Four clamps hang an instrument box from two 12 mm drawn tubes under a drone. Datum: the tube's axis, which runs along y; x points outward, z up. The lid of the box is 1.5 mm sheet with its top face at z = -29.5. Screws can come up through it from inside the box, between x = -15 and x = 2 only, because the lid's bend begins at x = 5.1 and the screws' heads need the flat.

The tube is pushed through all its clamps endwise, with the box already in position, and must then be gripped so that the box cannot slide. The grip must be released without opening the box, with a key from the outer side. Each clamp carries up to 45 N downward in a hard landing, with vibration all through the flight. Order quantity: 240 a year.

I combine grip and foot in one piece, milled from 6061-T6 as an outline 8 mm thick, so most of it is a single contour cut.

The bore is 12.1 mm, which lets the tube slide while the clamp is open. A 1.6 mm slit at the top opens it, and an M3 screw across two lugs at z = 11 closes it. The clearance hole is in the outer lug and the thread in the inner one, so the key comes from outside. The ring is about 3 mm thick.

A stem 9.5 mm wide leads down to the lid; 45 N on it is under 1 MPa. The foot reaches inward, away from the lid's bend, and is 7 mm thick. Two M3 threads, at x = -9 and x = 0.5, take screws from inside the box. With two screws the clamp cannot turn on the lid, and the second lies almost under the tube, where the pull is. Black anodising finishes it.

The part in FreeCAD (millimetres):

```python
"""Rail clamp."""

import math
import FreeCAD as App
import Part
from FreeCAD import Vector

PITCH = {2: 0.4, 2.5: 0.45, 3: 0.5, 4: 0.7, 5: 0.8, 6: 1.0}
CLEAR = {2.5: 2.9, 3: 3.4, 4: 4.5}
LEAD_IN = 0.3
RAIL_D = 12
RAIL_GRIP_D = RAIL_D + 0.1  # an open clamp lets the drawn tube slide through
PAYLOAD_RAIL = (75, 441.5)
HANGER_T = 8
SLIT_W = 1.6
LUG, LUG_TIP = 5.5, 14.5  # half the width across both lugs, and how far they reach from the tube's axis
RAIL_CLAMP_SCREWS = (-9, 0.5)
RAIL_CLAMP_PINCH = 11
BOX_H = 200
BOX_Z = 212
Z, X, Y = Vector(0, 0, 1), Vector(1, 0, 0), Vector(0, 1, 0)
LEFT = Vector(-1, 0, 0)


def rounded_path(corners):
    """Lines through corners, each (point, radius), joined by arcs."""
    ends = []
    for k, (p, r) in enumerate(corners):
        if not r:
            ends.append((p, None, p))
            continue
        a = (corners[k - 1][0] - p).normalize()
        b = (corners[(k + 1) % len(corners)][0] - p).normalize()
        half = math.acos(a.dot(b)) / 2
        middle = p + (a + b).normalize() * (r / math.sin(half) - r)
        ends.append((p + a * (r / math.tan(half)), middle, p + b * (r / math.tan(half))))
    edges = []
    for (start, middle, end), following in zip(ends, ends[1:] + ends[:1]):
        if middle is not None:
            edges.append(Part.Arc(start, middle, end).toShape())
        edges.append(Part.LineSegment(end, following[0]).toShape())
    return Part.Wire(edges)


def outline(y, *corners):
    """A face parallel to XZ, at y, from corners (x, z) or (x, z, radius)."""
    return Part.Face(rounded_path([(Vector(c[0], y, c[1]), c[2] if len(c) > 2 else 0) for c in corners]))


def drill(shape, at, along, d, depth):
    return shape.cut(Part.makeCylinder(d / 2, depth, at, along))


def seat(shape, at, along, d, depth, through=False):
    """A bore with a lead-in at its mouth, and at its far end if it runs through."""
    shape = drill(shape, at, along, d, depth)
    for mouth, way in [(at, along), (at + along * depth, along * -1)][:1 + through]:
        shape = shape.cut(Part.makeCone(d / 2 + LEAD_IN, d / 2, LEAD_IN, mouth, way))
    return shape


def tap(shape, at, along, m, depth):
    """A blind thread with its tapping hole running on."""
    shape = drill(shape, at, along, m, depth)
    return drill(shape, at, along, m - PITCH[m], depth + 4 * PITCH[m])


def block(x, y, z):
    """A box between the bounds x, y and z."""
    return Part.makeBox(x[1] - x[0], y[1] - y[0], z[1] - z[0], Vector(x[0], y[0], z[0]))


def span(width, middle=0):
    return middle - width / 2, middle + width / 2


foot = BOX_Z + BOX_H - PAYLOAD_RAIL[1]

# 12 mm rail
side = outline(-HANGER_T / 2,
               (-13.5, foot), (5, foot), (5, -9, 2.6), (9, -4, 6), (9, 4.5, 6), (LUG, 7.5, 2.6), (LUG, LUG_TIP, 1), (-LUG, LUG_TIP, 1), (-LUG, 7.5, 2.6),
               (-9, 4.5, 6), (-9, -4, 6), (-4.5, -9, 2.6), (-4.5, foot + 7, 2.6), (-13.5, foot + 7, 1))
clamp = side.extrude(Y * HANGER_T)
clamp = seat(clamp, Vector(0, -HANGER_T / 2, 0), Y, RAIL_GRIP_D, HANGER_T, True)
clamp = clamp.cut(block(span(SLIT_W), span(HANGER_T), (0, 15)))
clamp = drill(clamp, Vector(0, 0, RAIL_CLAMP_PINCH), X, CLEAR[3], 7)
clamp = drill(clamp, Vector(0, 0, RAIL_CLAMP_PINCH), LEFT, 3, 7)
clamp = drill(clamp, Vector(RAIL_CLAMP_SCREWS[0], 0, foot), Z, 3, 7)
clamp = tap(clamp, Vector(RAIL_CLAMP_SCREWS[1], 0, foot), Z, 3, 8)

result = clamp.removeSplitter()
Part.show(result)
```
